Middle case of a splash-proof model servo; it holds motor, sensor and board below the gears. Datum: output axis, z=0 at the upper joint; millimetres.
- Outside 29x59, y -14.8 to 44.2; lower joint z -23; 1 mm face seals; four 2.2 screws pass at x ±10.6, y -10.9/40.3.
- Motor 20x20 at y 27.4, face z -1.5, boss 6, index hole 2 at y 34.4; pinion reaches z 3.1.
- Potentiometer 16x6 below z -2, neck 5x5.5, screw at x=y=7.57.
- Bush, bore 7, length 3.5, from z 4.8; 85 N.
- Pins of 2: y 15.4, from z -3.8; y 28.4, 16 long, top z 21.9.
- First pin's gear: radius 10.24, from z 0.3. Second's leaves radius 5.1 free below z 9.6.
- Board 22.6x52.6, top z -21.7.
- Bottom cover's two fences, 1 thick at x ±12.15, y -7.8 to 37.2, rise to z -17.
- Flat lead leaves at y -14.8, z -17.7, through a rubber grommet that fills its notch.
- -10 to 50 °C; 30,000 yearly.

The second pin stands only 1 mm from the motor's axis, so it can't reach down into the deck. I cover the pinion with a hood, open toward the first gear, and put a boss on it up to z 9.6. The boss grips the pin over 3.3 mm.

The shell is moulded in PA6-GF30, with a 2 mm deck and 2 mm walls. Everything opens along z. The lead's notch runs down to the rim, so it needs no side action.

The motor's boss centres in a hole with 0.04 mm of play. An 11 mm sleeve leaves 0.1 to 0.2 mm a side round the can for glue, and a 1.9 mm key in the index hole takes the torque.

The bush sits on a hollow stand that also takes the potentiometer's neck. Six ribs, 7.1 mm across, crush in its 7 mm bore and take up the moulding scatter. Ledges and two pegs place the board. The upper spigot has a seal groove 0.75 mm deep, for 25% squeeze.

CAD program (CadQuery, mm):

```python
"""Middle shell. Gear deck over the room for motor, potentiometer and board."""

import math
import cadquery as cq


def polar(radius, angle):
    return radius * math.cos(math.radians(angle)), radius * math.sin(math.radians(angle))


CASE_W = 29
CASE_L = 59
NEAR = -14.8
MID = NEAR + CASE_L / 2
CORNER_R = 1.2
DRAFT = 0.6
LEAN = math.tan(math.radians(DRAFT))
COVER_H, DECK_Z = 3.5, 26.5  # the two case joints
WALL = 1.75
DECK_T = 2
RIB_T = 1.2
SPIGOT_H, SPIGOT_T, SPIGOT_PLAY, INNER_R = 1, 1, 0.1, 1.6
SPIGOT_IN = WALL + SPIGOT_PLAY
FENCE_H = 6
FENCE_ROOM = 0.25
GROOVE_W = 1.25
GROOVE_DEEP = 0.75
LEAD_IN = 0.3
INSIDE_R = 0.4
CRUSH, CRUSH_RIBS, CRUSH_W, CRUSH_RELIEF = 0.1, 6, 0.6, 0.06  # the bush grips on ribs; interference and relief on the diameter
SCREW_IN, POST_R = 3.9, 2.2
SCREW_CLEAR, SCREW_PILOT = 2.4, 1.85
SCREW_SPOTS = [(x * (CASE_W / 2 - SCREW_IN), MID + y * (CASE_L / 2 - SCREW_IN)) for y in (-1, 1) for x in (-1, 1)]
BOSS_D = 5.2
STAGES = [(0.4, 10, 50, 2), (0.4, 12, 53, 2.5), (0.5, 10, 42, 4.5), (0.7, 10, 34, 7)]
CENTRES = [module * (pinion + wheel) / 2 for module, pinion, wheel, _ in STAGES]
PIN_A_Y = CENTRES[3]
PIN_B_Y = PIN_A_Y + CENTRES[2]
MOTOR_Y = PIN_A_Y + CENTRES[0]
PIN_D = 2
PIN_GRIP = 0.02
PIN_A_Z = -3.8
PIN_B_Z = 5.9
HUB_D = 4.6
GATE_RELIEF_D, GATE_RELIEF_DEEP = 3.6, 0.3  # room for each gear's gate mark
PAD_H = 0.25
HOOD_R, HOOD_CEILING, HOOD_TOP, HOOD_BOSS_TOP = 4.3, 3.6, 4.8, 9.6
HOOD_CLEAR_R, SHUT_ANGLE = 10.55, 3
BUSH_BORE = 7
BUSH_L = 3.5
BUSH_Z = 4.8
STAND_D, STAND_BORE = 9, 3.8
MOTOR_D = 20
MOTOR_NOSE_D = 6
MOTOR_Z = -1.5  # its front face, from the deck
NOSE_PLAY, MOTOR_PLAY, SLEEVE_L, SLEEVE_T = 0.04, 0.2, 11, 1  # the nose locates it; glue fills the play round the can
INDEX_R, INDEX_D, KEY_PLAY, KEY_H = 7, 2, 0.1, 1.1  # a key of the deck enters the one index hole in its face: that clocks the tags, fixes their polarity and takes the torque
POT_H = 6
POT_NECK_D = 5
POT_NECK_H = 5.5
POT_PLAY = 0.12
POT_EAR_R = 10.7
POT_EAR_ANGLE = 45
POT_EAR_W = 4.6
POT_EAR_T = 0.8
POT_EAR = polar(POT_EAR_R, POT_EAR_ANGLE)
BOARD_T = 1
BOARD_Z = 3.8
BOARD_TOP = BOARD_Z + BOARD_T
LEDGES_Y, LEDGE_X = (-0.6, MOTOR_Y), 10.3
PEG_X = 6.3
PEG_Y = 24.6
PEG_D = 1.2
PEG_L = 1.5
PEG_RIB_T = 1.6
PEGS = [(side * PEG_X, MID + side * PEG_Y) for side in (-1, 1)]
NOTCH_W, NOTCH_TOP, NOTCH_DRAFT = 6.6, 11.2, 4


def rounded(width, length, radius, z, y=MID, x=0):
    """The plan of a rounded rectangle about x, y, at height z."""
    plan = cq.Sketch().rect(width, length).vertices().fillet(radius)
    return cq.Workplane("XY", origin=(x, y, z)).placeSketch(plan)


def outline(inset, z, radius=None):
    """The plan of the case, inset from its outside, at height z."""
    return rounded(CASE_W - 2 * inset, CASE_L - 2 * inset, radius or CORNER_R - inset, z)


def room(inset, z, height, ledges=(), taper=0):
    """The inside, between the four screw posts and the board's ledges, its sides leaning in by the taper."""
    post_x = CASE_W / 2 - SCREW_IN - POST_R
    post_y = CASE_L / 2 - SCREW_IN - POST_R
    corner = 2 * INSIDE_R

    # Between the posts, and between the tips of the ledges
    space = rounded(2 * post_x, CASE_L - 2 * inset, corner, z).extrude(height, taper=taper)
    space = space.union(rounded(2 * LEDGE_X, 2 * (post_y - 4), corner, z).extrude(height, taper=taper))

    # Bays from wall to wall, parted by the ledges
    ends = [MID - post_y, *(y + side * RIB_T / 2 for y in ledges for side in (-1, 1)), MID + post_y]
    for low, high in zip(ends[::2], ends[1::2]):
        bay = rounded(CASE_W - 2 * inset, high - low, corner, z, (low + high) / 2)
        space = space.union(bay.extrude(height, taper=taper))

    # Round the corners of the posts
    bends = (
        cq.Workplane("XY", origin=(0, MID, z))
        .rarray(1, 2 * post_y, 1, 2)
        .rect(2 * (post_x + POST_R + 0.1), 2 * (POST_R + 0.1))
        .extrude(height)
    )
    post_w = 2 * (SCREW_IN + POST_R)
    for x in (-CASE_W / 2, CASE_W / 2):
        for y in (MID - CASE_L / 2, MID + CASE_L / 2):
            bends = bends.cut(rounded(post_w, post_w, POST_R, z, y, x).extrude(height, taper=-taper))
    return space.union(bends)


def turned(points, y=0, x=0):
    """A round feature on an upright axis at x, y; a corner of its half section is (radius, height)."""
    return cq.Workplane("XZ", origin=(x, y, 0)).polyline(points).close().revolve(360, (0, 0, 0), (0, 1, 0))


def pin_hole(mouth, floor, diameter=PIN_D, lead_in=0.2):
    """Corners of a hole with a lead-in at its mouth."""
    way = math.copysign(lead_in, floor - mouth)
    return [(0, mouth), (diameter / 2 + lead_in, mouth), (diameter / 2, mouth + way), (diameter / 2, floor), (0, floor)]


def peg(root, tip, diameter):
    """Corners of a peg that hangs from root, with a lead-in at its tip."""
    return [(0, root), (diameter / 2, root), (diameter / 2, tip + 1.5 * LEAD_IN), (diameter / 2 - 0.2, tip), (0, tip)]


def relieved_pin_hole(mouth, floor, diameter):
    """The same, under a shallow well for the gate mark of the gear that bears there."""
    well = mouth + math.copysign(GATE_RELIEF_DEEP, floor - mouth)
    return [(0, mouth), (GATE_RELIEF_D / 2, mouth), (GATE_RELIEF_D / 2, well), *pin_hole(well, floor, diameter)[1:]]


def flutes(bore, z, height):
    """The reliefs between the ribs of a seat for a pressed ring."""
    plane = cq.Workplane("XY", origin=(0, 0, z))
    ring = plane.circle(bore / 2 + CRUSH).circle((bore - CRUSH_RELIEF) / 2).extrude(height)
    ribs = (
        cq.Workplane("XY", origin=(0, 0, z))
        .polarArray(bore / 2, 0, 360, CRUSH_RIBS)
        .rect(1, CRUSH_W)
        .extrude(height)
    )
    return ring.cut(ribs)


def notch(y, depth, base=0):
    """The lead's notch in the end wall, from an upright plane at y; base is the height of the servo's underside."""
    half = NOTCH_W / 2
    foot = half + (NOTCH_TOP - COVER_H) * math.tan(math.radians(NOTCH_DRAFT))
    face = (
        cq.Sketch()
        .polygon([(-foot, COVER_H), (foot, COVER_H), (half, NOTCH_TOP), (-half, NOTCH_TOP), (-foot, COVER_H)])
        .vertices(">Y")
        .fillet(1)
    )
    return cq.Workplane("XZ", origin=(0, y, base)).placeSketch(face).extrude(depth)


def hood_clearance():
    """The room that the first gear needs beside the pinion's hood."""
    return turned([(0, 0), (HOOD_CLEAR_R, 0), (HOOD_CLEAR_R + 10 * math.tan(math.radians(SHUT_ANGLE)), 10), (0, 10)], PIN_A_Y)


rim, ledge = COVER_H - DECK_Z, BOARD_TOP - DECK_Z
shell = outline(rim * LEAN, rim).extrude(-rim, taper=DRAFT)
hollow = room(WALL, rim, -DECK_T - rim, LEDGES_Y, DRAFT).faces(">Z").edges().fillet(INSIDE_R)
shell = shell.cut(hollow)
shell = shell.cut(outline(WALL, rim, INNER_R + SPIGOT_PLAY).extrude(ledge - rim, taper=DRAFT))
shell = shell.cut(notch(NEAR + WALL + 0.5, WALL + 1.5, base=-DECK_Z))

# Slits behind the ledges for the cover's fences, and the board's two pegs, each on a rib of its screw post
slit = SPIGOT_PLAY + SPIGOT_T + FENCE_ROOM / 2
for side, (x, y) in zip((-1, 1), PEGS):
    for ledge_y in LEDGES_Y:
        way = (
            cq.Workplane("XY", origin=(side * (CASE_W / 2 - WALL - slit / 2), ledge_y, rim))
            .rect(slit, 3 * RIB_T)
            .extrude(FENCE_H + FENCE_ROOM, taper=DRAFT)
        )
        shell = shell.cut(way)
    rib = (
        cq.Workplane("XY", origin=(x + side * PEG_D, y, ledge))
        .slot2D(POST_R + PEG_D / 2 + PEG_RIB_T, PEG_RIB_T)
        .extrude(-DECK_T / 2 - ledge, taper=-DRAFT)
    )
    shell = shell.union(rib).union(turned(peg(ledge, ledge - PEG_L, PEG_D), y, x))

# Spigot and seal groove for the top shell
spigot = outline(SPIGOT_IN, 0, INNER_R).extrude(SPIGOT_H).faces(">Z").edges().chamfer(LEAD_IN)
spigot = spigot.cut(room(SPIGOT_IN + SPIGOT_T, 0, SPIGOT_H))
shell = shell.union(spigot)
seal_groove = (
    outline(SPIGOT_IN - GROOVE_W, 0, INNER_R + GROOVE_W)
    .extrude(-GROOVE_DEEP)
    .cut(outline(SPIGOT_IN, 0, INNER_R).extrude(-GROOVE_DEEP))
)
shell = shell.cut(seal_groove)

# Stand with a ribbed seat for the lower bush, its deck rib, and the first gear's thrust pad
seat_r, bush_top = (BUSH_BORE + CRUSH) / 2, BUSH_Z + BUSH_L - 0.1
shell = shell.union(turned([(0, 0), (STAND_D / 2 + 0.1, 0), (STAND_D / 2, BUSH_Z), (seat_r, BUSH_Z), (seat_r, bush_top - LEAD_IN), (seat_r - LEAD_IN, bush_top), (0, bush_top)]))
shell = shell.cut(flutes(BUSH_BORE, BUSH_Z, BUSH_L))
shell = shell.union(cq.Workplane("XY").rect(CASE_W - 2 * SPIGOT_IN - SPIGOT_T, RIB_T).extrude(SPIGOT_H - 0.2, taper=3))
shell = shell.union(cq.Workplane("XY", origin=(0, PIN_A_Y, -PAD_H)).circle(HUB_D / 2 + 0.2).extrude(2 * PAD_H))

# Hood over the motor pinion; it carries pin B
hood = turned([(0, 0), (HOOD_R + 0.1, 0), (HOOD_R, HOOD_TOP - 0.6), (HOOD_R - 0.6, HOOD_TOP), (0, HOOD_TOP)], MOTOR_Y)
hood = hood.union(turned([(0, HOOD_TOP), (BOSS_D / 2, HOOD_TOP), (BOSS_D / 2 - 0.1, HOOD_BOSS_TOP), (0, HOOD_BOSS_TOP)], PIN_B_Y))
shell = shell.union(hood.cut(hood_clearance()))

# Under the deck: motor sleeve, and bosses for pin A and the potentiometer's screw
bore, end = (MOTOR_D + MOTOR_PLAY) / 2, MOTOR_Z - SLEEVE_L
mouth = bore + SLEEVE_L * LEAN
shell = shell.union(turned([(0, -DECK_T), (0, end), (mouth + SLEEVE_T, end), (mouth + SLEEVE_T + SLEEVE_L * LEAN, -DECK_T)], MOTOR_Y))
shell = shell.union(turned([(0, -DECK_T), (0, PIN_A_Z - 1.2), (BOSS_D / 2 - 0.3, PIN_A_Z - 1.2), (BOSS_D / 2 - 0.2, -DECK_T)], PIN_A_Y))
ear_x, ear_y = POT_EAR
ear_z = POT_EAR_T - POT_H - DECK_T
shell = shell.union(turned([(0, -DECK_T), (0, ear_z), (POT_EAR_W / 2 - 0.1, ear_z), (POT_EAR_W / 2, -DECK_T)], ear_y, ear_x))

# Seats and holes
nose = (MOTOR_NOSE_D + NOSE_PLAY) / 2
pocket = [(0, end), (mouth + 0.2, end), (mouth, end + LEAD_IN), (bore, MOTOR_Z), (nose + 0.2, MOTOR_Z), (nose, MOTOR_Z + 0.2), (nose, 0), (nose - 0.05, HOOD_CEILING), (0, HOOD_CEILING)]
shell = shell.cut(turned(pocket, MOTOR_Y))
shell = shell.union(turned(peg(MOTOR_Z, MOTOR_Z - KEY_H, INDEX_D - KEY_PLAY), MOTOR_Y + INDEX_R))
neck_top = POT_NECK_H - DECK_T + 0.3
bore_of_stand = pin_hole(-DECK_T, neck_top, POT_NECK_D + POT_PLAY, LEAD_IN)[:-1] + [(STAND_BORE / 2 + 0.05, neck_top + 0.5), (STAND_BORE / 2, bush_top), (0, bush_top)]
shell = shell.cut(turned(bore_of_stand))
shell = shell.cut(turned(relieved_pin_hole(PAD_H, PIN_A_Z, PIN_D - PIN_GRIP), PIN_A_Y))
shell = shell.cut(turned(pin_hole(HOOD_BOSS_TOP, PIN_B_Z, PIN_D - PIN_GRIP), PIN_B_Y))
shell = shell.cut(turned(pin_hole(ear_z, -0.9, SCREW_PILOT), ear_y, ear_x))
waist, wide = (ledge + SPIGOT_H) / 2, SCREW_CLEAR / 2 + (SPIGOT_H - ledge) / 2 * LEAN
for x, y in SCREW_SPOTS:
    shell = shell.cut(turned([(0, ledge), (wide, ledge), (SCREW_CLEAR / 2, waist), (wide, SPIGOT_H), (0, SPIGOT_H)], y, x))

result = shell
```
